- Needed: 20 million a year, one for each rigid, brittle culture tube. Tools open straight, without slides.
- Two states, 3 mm apart in height: venting (gas passes, dust doesn't) and sealed.
- Tube mouth, measured down from its rim: bore 15.8 mm at the rim, 15.2 mm at 0.5 mm, 15.15 mm at 2.7 mm, with a 0.3 mm blend under the chamfer. Smooth, no groove.
- Tube outside: lip 17.6 mm, 3.25 mm deep; barrel 17.08 mm below it.
- Liquid stands up to 3.7 mm below the rim when venting, 9.3 mm when sealed.
- Racks and rotors reach to 20.6 mm below the rim. Neighbouring caps stand at 24 mm pitch.
- A thumb seals it with 40 N on the centre of the top and lifts it by the edge with about 26 N. Venting, it must stay on when inverted but pull off lightly.
- 4 to 60 °C, watery media, gamma sterilised.

With no groove in the tube, every catch must be on the cap and must strip off its core. That calls for a soft resin, so the cap is injection moulded in low-density polyethylene.

- **Seal:** a 15.5 mm bead is 0.35 mm tight in the bore. The wall above it is 0.6 mm, with an open trough behind, so it springs inward and spares the brittle mouth.
- **Venting stop:** a 12° ramp under the bead rests on the mouth. Six grooves in it pass gas and end 0.35 mm short of the crest, which stays unbroken for sealing.
- **Retention:** six inner ribs narrow to a 17.4 mm circle, 0.1 mm a side under the lip. Bevels above let them ride off again.
- **Thumb:** an 8 mm button pushes through a cone and fold 1.1 mm thick. A 22.1 mm flange gives the lifting edge and clears its neighbour by 1.9 mm.

The skirt is 0.8 to 0.9 mm thick, to fill over its length. The 0.6 mm top ring stops on the rim.

The part in CadQuery (millimetres):

```python
"""Cap, top up, with Z = 0 at its open end. The tube's rim stands at Z = 15.2 when venting, 18.2 when sealed."""

import cadquery as cq
from math import atan2, cos, hypot, radians, sin, tan

RIM_BORE, MOUTH_BORE, CHAMFER_H, MOUTH_R = 15.8, 15.2, 0.5, 0.3  # lead-in for the plug, blended into the bore
CAP_H = 18.8
FLANGE_D, FLANGE_H = 22.1, 1.2
SKIRT_FOOT_D, SKIRT_TOP_D = 20.4, 19.9
OPENING_D = 19
SKIRT_TOP_BORE = 18.1
CAP_WALL = 0.8
RING_T = 0.6
EDGE_R, CORNER_R = 0.3, 0.15  # outside edges, inside corners
RIBS = 6
GRIP_H, GRIP_END = 0.35, 0.5  # outer ribs: height, and end below the top
CATCH_D, CATCH_DRAFT = 17.4, 0.1  # inner ribs: their crests catch under the lip
CATCH_FOOT, CATCH_TOP, BEVEL_TOP = 0.3, 10.3, 13
PLUG_DEPTH = 7
BEAD_D, BEAD_R = 15.5, 1.2  # 0.3 tight in the mouth
RAMP_ANGLE = 12  # from the axis: the ramp meets the mouth, and the bead never touches the steeper chamfer
ROOT_D, GUSSET_D = 15.1, 15.6  # over the bead, clear of the bore and of the chamfer
SEAL_WALL, TROUGH_DRAFT = 0.6, 0.05  # thin, so that a thumb can squeeze it into the mouth
VENT_D, VENT_ARC, SEAL_LAND = 14.8, 20, 0.3  # grooves: floor, width, and end under the bead's crest
CONE_FOOT_D, CONE_WALL = 10.6, 1.1  # cone and fold carry the thumb's force to the bead
FOLD_R, TROUGH_R = 1.4, 0.65
BUTTON_D, BUTTON_T = 8, 1.2
STROKE = 3  # from loose to sealed
CEILING = CAP_H - RING_T
RIM_IN_CAP = CEILING - STROKE  # how deep the tube stands in the loose cap
RAMP = radians(RAMP_ANGLE)
BLEND_Z = RIM_IN_CAP - CHAMFER_H - MOUTH_R * tan(atan2((RIM_BORE - MOUTH_BORE) / 2, CHAMFER_H) / 2)  # where the bore begins
BEAD_Z = BLEND_Z + (BEAD_D - MOUTH_BORE) / 2 / tan(RAMP) + (BEAD_R + MOUTH_R) * tan(RAMP / 2)  # the ramp touches the mouth


def on_bead(angle):
    """The point of the bead's section at that angle above its crest."""
    return BEAD_D / 2 - BEAD_R * (1 - cos(angle)), BEAD_Z + BEAD_R * sin(angle)


def ramp_radius(z):
    r, top = on_bead(-RAMP)
    return r - (top - z) * tan(RAMP)


def corner(r, z):
    """Selects the profile's corner at that radius and height."""
    return cq.selectors.NearestToPointSelector((r, z, 0))


def turned(profile):
    """The profile revolved about the cap's axis."""
    return cq.Workplane("XZ").placeSketch(profile).revolve(360, (0, 0, 0), (0, 1, 0))


def outer_rib():
    """Half-round, tapering up from the flange to a rounded end."""
    foot_r, top = GRIP_H + (SKIRT_FOOT_D - SKIRT_TOP_D) / 2, CAP_H - GRIP_END
    return (
        cq.Workplane("YZ")
        .moveTo(0, top)
        .lineTo(0, FLANGE_H)
        .lineTo(-foot_r, FLANGE_H)
        .lineTo(-GRIP_H, top - GRIP_H)
        .radiusArc((0, top), GRIP_H)
        .close()
        .revolve(180, (0, 0, 0), (0, 1, 0))
    )


def inner_rib():
    """Half-round, with a rounded entry below and a bevel above."""
    crest_r = (OPENING_D - CATCH_D) / 2
    entry_r = crest_r - CATCH_DRAFT
    return (
        cq.Workplane("YZ")
        .moveTo(0, CATCH_FOOT)
        .lineTo(0, BEVEL_TOP)
        .lineTo(crest_r, CATCH_TOP)
        .lineTo(entry_r, CATCH_FOOT + entry_r)
        .radiusArc((0, CATCH_FOOT), entry_r)
        .close()
        .revolve(180, (0, 0, 0), (0, 1, 0))
    )


def vent_groove():
    """Runs up the ramp, past the mouth, and ends under the bead's crest."""
    depth, top = (BEAD_D - VENT_D) / 2, BEAD_Z - SEAL_LAND
    foot = top - depth / tan(RAMP)
    return (
        cq.Workplane("XZ")
        .polyline([(VENT_D / 2, foot), (BEAD_D / 2, foot), (BEAD_D / 2, top), (VENT_D / 2, top - depth)])
        .close()
        .revolve(VENT_ARC, (0, 0, 0), (0, 1, 0))
        .rotate((0, 0, 0), (0, 0, 1), -VENT_ARC / 2)
    )


grip, catch, vent = outer_rib().val(), inner_rib().val(), vent_groove().val()
nose_z = CAP_H - PLUG_DEPTH
floor_z, trough_r = nose_z + CONE_WALL, ROOT_D / 2 - SEAL_WALL
cone_in = CONE_WALL * (1 - (CONE_FOOT_D - BUTTON_D) / 2 / (CAP_H - floor_z))  # the underside's corners lie so much further in

# Flange, skirt and top
skirt = (
    cq.Sketch()
    .polygon([
        (OPENING_D / 2, 0), (FLANGE_D / 2, 0), (FLANGE_D / 2, FLANGE_H), (SKIRT_FOOT_D / 2, FLANGE_H),
        (SKIRT_TOP_D / 2, CAP_H), (0, CAP_H), (0, CEILING), (SKIRT_TOP_BORE / 2, CEILING),
        (SKIRT_FOOT_D / 2 - CAP_WALL, FLANGE_H), (OPENING_D / 2, 0),
    ])
    .vertices(corner(SKIRT_FOOT_D / 2, FLANGE_H) + corner(SKIRT_TOP_BORE / 2, CEILING))
    .fillet(CORNER_R)
    .reset()
    .vertices(corner(FLANGE_D / 2, FLANGE_H) + corner(SKIRT_TOP_D / 2, CAP_H))
    .fillet(EDGE_R)
    .reset()
)

# Plug: fold, ramp, bead and gusset outside; cone and thickened button inside
under_button = (BUTTON_D / 2 - cone_in, CAP_H - CONE_WALL)
half_chord = hypot(under_button[0], BUTTON_T - CONE_WALL) / 2
dome_angle = atan2(BUTTON_T - CONE_WALL, under_button[0])  # the dome is level at the axis
plug_outline = (
    cq.Workplane("XY")
    .moveTo(0, CAP_H - BUTTON_T)
    .threePointArc((half_chord, CAP_H - BUTTON_T + half_chord * tan(dome_angle / 2)), under_button)
    .lineTo(CONE_FOOT_D / 2 - cone_in, nose_z)
    .lineTo(ramp_radius(nose_z), nose_z)
    .lineTo(*on_bead(-RAMP))
    .threePointArc(on_bead(0), on_bead(RAMP))
    .lineTo(ROOT_D / 2, BEAD_Z + BEAD_R)
    .lineTo(ROOT_D / 2, CEILING - CHAMFER_H)
    .lineTo(GUSSET_D / 2, CEILING)
    .lineTo(0, CEILING)
    .close()
)
plug = (
    cq.Sketch()
    .face(plug_outline.val())
    .vertices(corner(CONE_FOOT_D / 2 - cone_in, nose_z) + corner(ramp_radius(nose_z), nose_z))
    .fillet(FOLD_R)
    .reset()
    .vertices(corner(*under_button) + corner(ROOT_D / 2, CEILING - CHAMFER_H))
    .fillet(EDGE_R)
    .reset()
)

# Trough round the button
trough = (
    cq.Sketch()
    .polygon([
        (CONE_FOOT_D / 2, floor_z), (ramp_radius(floor_z) - CAP_WALL, floor_z),
        (trough_r - TROUGH_DRAFT, BEAD_Z - SEAL_LAND), (trough_r, CAP_H), (BUTTON_D / 2, CAP_H),
        (CONE_FOOT_D / 2, floor_z),
    ])
    .vertices(corner(CONE_FOOT_D / 2, floor_z) + corner(ramp_radius(floor_z) - CAP_WALL, floor_z))
    .fillet(TROUGH_R)
    .reset()
)

cap = turned(skirt).union(turned(plug)).cut(turned(trough))
cap = cap.faces(">Z").edges().filter(lambda e: e.radius() < ROOT_D / 2).fillet(EDGE_R)

# Outer ribs, one facing the front, and inner ribs midway between them
cap = cap.union(
    cq.Workplane("XY")
    .polarArray(SKIRT_TOP_D / 2, 180 / RIBS, 360, RIBS)
    .eachpoint(lambda loc: grip.moved(loc))
)
cap = cap.union(
    cq.Workplane("XY")
    .polarArray(OPENING_D / 2, 0, 360, RIBS)
    .eachpoint(lambda loc: catch.moved(loc))
)

# Vent grooves
cap = cap.cut(
    cq.Workplane("XY")
    .polarArray(0, 0, 360, RIBS)
    .eachpoint(lambda loc: vent.moved(loc))
)

result = cap
```
